- Keeps grease in a wiper linkage's ball joint, and water out.
- Above: a plastic socket with a skirt 2.3 mm long that widens from 16.6 to 17 mm, under a 21 mm flange.
- Below: a flat face at least 20 mm across, 6.8 mm from the flange. At some joints a 14 mm collar, 1.5 mm high, stands in its middle.
- The socket turns on this face, to and fro or fully round, at up to 65 cycles a minute. It normally stays parallel; errors of the frame tilt it a little.
- Four joints in each linkage: 200,000 a year.
- Grease inside, salt water outside, -40 to 85 °C.

One end must grip and the other must rub, so the boot is an open bell of chloroprene rubber, which stands both grease and weather. The wall is about 1.5 mm throughout.

The neck has a 16 mm bore and stretches over the skirt, so the boot turns with the socket. The lip is 21 mm outside and 18 mm inside, which leaves 2 mm round a 14 mm collar. On the smallest face 1 mm of its width rubs. The free height is 7.5 mm. In the 6.8 mm gap the boot is squeezed by 0.7 mm, and this presses the lip on its face.

The squeeze makes up for about 4 degrees of tilt at the lip's edge. Beyond that, one side may lift unless the rubber follows, which is to be tested. The bell widens steadily to its lip, so it is compression moulded with the parting there.

The part in FreeCAD (millimetres):

```python
"""Boot."""

import math

import FreeCAD as App
import Part
from FreeCAD import Vector

BALL_H = 9
SOCKET_FLANGE_T = 1.2
BOOT_NECK, BOOT_D, BOOT_WALL, BOOT_SQUEEZE = 16, 21, 1.5, 0.7
LINK_T = 2
LINK_Z = -LINK_T / 2  # underside of the 2 mm steel link that holds the socket, from the ball's centre
BOOT_H = BALL_H + LINK_Z - SOCKET_FLANGE_T + BOOT_SQUEEZE


def corner_arc(before, corner, after, radius):
    """The start, middle and end of the arc that rounds a corner."""
    u = (before - corner).normalize()
    v = (after - corner).normalize()
    half = u.getAngle(v) / 2
    tangent = radius / math.tan(half)
    middle = corner + (u + v).normalize() * (radius / math.sin(half) - radius)
    return corner + u * tangent, middle, corner + v * tangent


def boot_form(wall):
    """A bell whose neck is stretched over a socket's skirt, and whose lip rubs on the face below."""
    neck, lip = BOOT_NECK / 2 + wall, BOOT_D / 2 - BOOT_WALL + wall
    bottom, shoulder = Vector(lip, 0, 0), Vector(lip, 0, 2.5)
    throat, top = Vector(neck, 0, 5), Vector(neck, 0, BOOT_H)
    lower = corner_arc(bottom, shoulder, throat, 3)
    upper = corner_arc(shoulder, throat, top, 3)
    section = Part.Wire([
        Part.makeLine(Vector(0, 0, 0), bottom),
        Part.makeLine(bottom, lower[0]),
        Part.Arc(*lower).toShape(),
        Part.makeLine(lower[2], upper[0]),
        Part.Arc(*upper).toShape(),
        Part.makeLine(upper[2], top),
        Part.makeLine(top, Vector(0, 0, BOOT_H)),
        Part.makeLine(Vector(0, 0, BOOT_H), Vector(0, 0, 0)),
    ])
    return Part.Face(section).revolve(Vector(0, 0, 0), Vector(0, 0, 1), 360)


boot = boot_form(BOOT_WALL).cut(boot_form(0))

result = boot
Part.show(result)
```
